- Joins one inner blade of an RJ45 plug to a circuit board, as a spring.
- Datum: the jack's face (y 0) and underside (z 0), in mm.
- Plug side: the upper face leaves the plug's floor at y 4.9, z 7.0, and rises at 25°. It is 0.48 wide there and runs in a comb from y 10 to 11.1, which preloads it by 6.5°. The plug turns it down 5° more; force 0.98 N or more, no set.
- Carrier: a round nose of 1.5 radius about y 4.4, z 4.4, which the contact hooks round; then a groove 0.62 wide, open upward from y 5.4.
- Housing: front wall at y 2.1, floor at z 2.25.
- Board: front at y 12.4, 1.6 thick, plated hole 1.0 at z 5.05. Neighbours 1.02 aside have theirs at z 2.45 or 3.77.
- Current 0.3 A; 1,000 V between neighbours.
- Three in each jack: 15,000,000 a year.

Preload and plug together bend this contact 11.5 degrees. An arm flexing alone, 8.3 mm long and 0.4 thick, would see 1.5 x 110,000 x 0.4 x 0.20 / 8.3 = 1,600 MPa. Spring-temper phosphor bronze yields at 750, so the front bend and the beam must share the work.

The bend has a mean radius of 1.95 mm, which clears the carrier's nose by 0.245 mm, and is 0.58 mm wide. Arm and beam narrow to 0.48 mm.

Soon after the bend, the beam steps up 2.6 mm at 55 degrees to its own row of holes. Its inside radii are 1.2 mm, three thicknesses, so that hard strip doesn't crack.

At the board a tab 1.4 mm wide takes the pressing tool. The pin is 1.1 mm wide over its eye and springs into the 1.0 mm hole. The part is stamped in a progressive die, and only its arm is gold plated.

The die forms the arm at 31.5 degrees, 6.5 steeper than the comb holds it. Formed at the comb's 25 degrees, it would have no preload, and its force on a plug, 1.7 N at most, would fall to 1.7 x 5 / 11.5 = 0.74 N, short of 0.98. The program draws the contact as formed, before the comb presses its arm down.

CAD program (CadQuery, mm):

```python
"""Raised contact, as formed, before the comb presses its arm down. The origin is the axis of its front bend, at y 4.4, z 4.4 in the jack."""

from math import cos, radians, sin, tan
import cadquery as cq

FAR = 20.0  # clear of every piece
PLUG_Z = 7.0
CREST_Y = 12.4
STRIP_T, BEND_RATIO = 0.4, 3  # of contacts; the inside radius of their offsets, in thicknesses
PIN_W, PIN_L, NECK_W, NOSE_W = 1.1, 2.3, 0.8, 0.5  # only the bulge round the eye is over the hole, by 0.17 across its corners
EYE_Y, EYE_W, EYE_L, BULGE_L = 0.85, 0.42, 1.9, 2.7
CONTACT_W, ARM_Y, ARM_ANGLE = 0.48, 4.9, 25  # the arm's place and angle in the comb
PRELOAD = 6.5  # degrees by which the comb presses the arm down
FORM_ANGLE = ARM_ANGLE + PRELOAD
LOOP_Y, LOOP_Z, LOOP_W, TAPER, TIP = 4.4, 4.4, 0.58, 0.5, 11.1
BEND_R = (PLUG_Z - LOOP_Z) * cos(radians(ARM_ANGLE)) - (ARM_Y - LOOP_Y) * sin(radians(ARM_ANGLE)) - STRIP_T / 2
RAISED = (0.6, 2.6)
JOG_ANGLE, TAB_W, TAB_L = 55, 1.4, 0.6


def symmetric(half):
    return [*half, *((-x, y) for x, y in reversed(half))]


def polar(center, radius, angle):
    return (center[0] + radius * cos(radians(angle)), center[1] + radius * sin(radians(angle)))


def strip(y, z, rise, angle):
    """Strip seen from the side, with an offset that begins at y."""
    r = (BEND_RATIO + 0.5) * STRIP_T
    inside, outside = r - STRIP_T / 2, r + STRIP_T / 2
    run = 2 * r * tan(radians(angle / 2)) + rise / tan(radians(angle))
    low = (y, z + r)
    high = (y + run, z + rise - r)
    return (
        cq.Workplane("YZ")
        .moveTo(0, z - STRIP_T / 2)
        .lineTo(y, z - STRIP_T / 2)
        .threePointArc(polar(low, outside, angle / 2 - 90), polar(low, outside, angle - 90))
        .lineTo(*polar(high, inside, angle + 90))
        .threePointArc(polar(high, inside, angle / 2 + 90), polar(high, inside, 90))
        .lineTo(FAR, z + rise - STRIP_T / 2)
        .lineTo(FAR, z + rise + STRIP_T / 2)
        .lineTo(y + run, z + rise + STRIP_T / 2)
        .threePointArc(polar(high, outside, angle / 2 + 90), polar(high, outside, angle + 90))
        .lineTo(*polar(low, inside, angle - 90))
        .threePointArc(polar(low, inside, angle / 2 - 90), polar(low, inside, -90))
        .lineTo(0, z + STRIP_T / 2)
        .close()
    )


# Bend and arm
inner, outer = BEND_R - STRIP_T / 2, BEND_R + STRIP_T / 2
start = 90 + FORM_ANGLE
middle = (start + 270) / 2
# long enough to reach TIP in the comb
arm_length = (TIP - LOOP_Y - polar((0, 0), BEND_R, 90 + ARM_ANGLE)[0]) / cos(radians(ARM_ANGLE))
contact = (
    cq.Workplane("YZ")
    .moveTo(0, -outer)
    .threePointArc(polar((0, 0), outer, middle), polar((0, 0), outer, start))
    .lineTo(*polar(polar((0, 0), outer, start), arm_length, FORM_ANGLE))
    .lineTo(*polar(polar((0, 0), inner, start), arm_length, FORM_ANGLE))
    .lineTo(*polar((0, 0), inner, start))
    .threePointArc(polar((0, 0), inner, middle), (0, -inner))
    .close()
    .extrude(LOOP_W / 2, both=True)
)

# They narrow to keep 0.25 from their neighbours, and to enter the plug's slots
# floor_y is the place on the formed arm that the comb brings to ARM_Y
floor_y = (ARM_Y - LOOP_Y) * cos(radians(PRELOAD)) - (PLUG_Z - LOOP_Z) * sin(radians(PRELOAD))
narrowing = (
    cq.Workplane("XY")
    .polyline([
        (LOOP_W / 2, STRIP_T / 2 - BEND_R),
        (CONTACT_W / 2, floor_y),
        (CONTACT_W / 2, FAR),
        (LOOP_W / 2, FAR),
    ])
    .close()
    .extrude(FAR)
)
contact = contact.cut(narrowing).cut(narrowing.mirror("YZ"))

# Beam and tab, from the bend to the board
root = CREST_Y - LOOP_Y
beam_outline = [
    (LOOP_W / 2, 0),
    (CONTACT_W / 2, TAPER),
    (CONTACT_W / 2, root - TAB_L),
    (TAB_W / 2, root - TAB_L),
    (TAB_W / 2, root),
]
outline = cq.Workplane("XY").polyline(symmetric(beam_outline)).close().extrude(FAR, both=True)

# An eye-of-needle pin that enters the board at root
pin = (
    cq.Workplane("XY")
    .polyline(symmetric([(NECK_W / 2, root), (NOSE_W / 2, root + PIN_L)]))
    .close()
    .extrude(FAR, both=True)
)
bulge = cq.Workplane("XY").center(0, root + EYE_Y).ellipse(PIN_W / 2, BULGE_L / 2).extrude(FAR, both=True)
eye = cq.Workplane("XY").center(0, root + EYE_Y).ellipse(EYE_W / 2, EYE_L / 2).extrude(FAR, both=True)
outline = outline.union(pin).union(bulge).cut(eye)

beam = strip(RAISED[0], -BEND_R, RAISED[1], JOG_ANGLE).extrude(TAB_W, both=True).intersect(outline)

result = contact.union(beam)
```
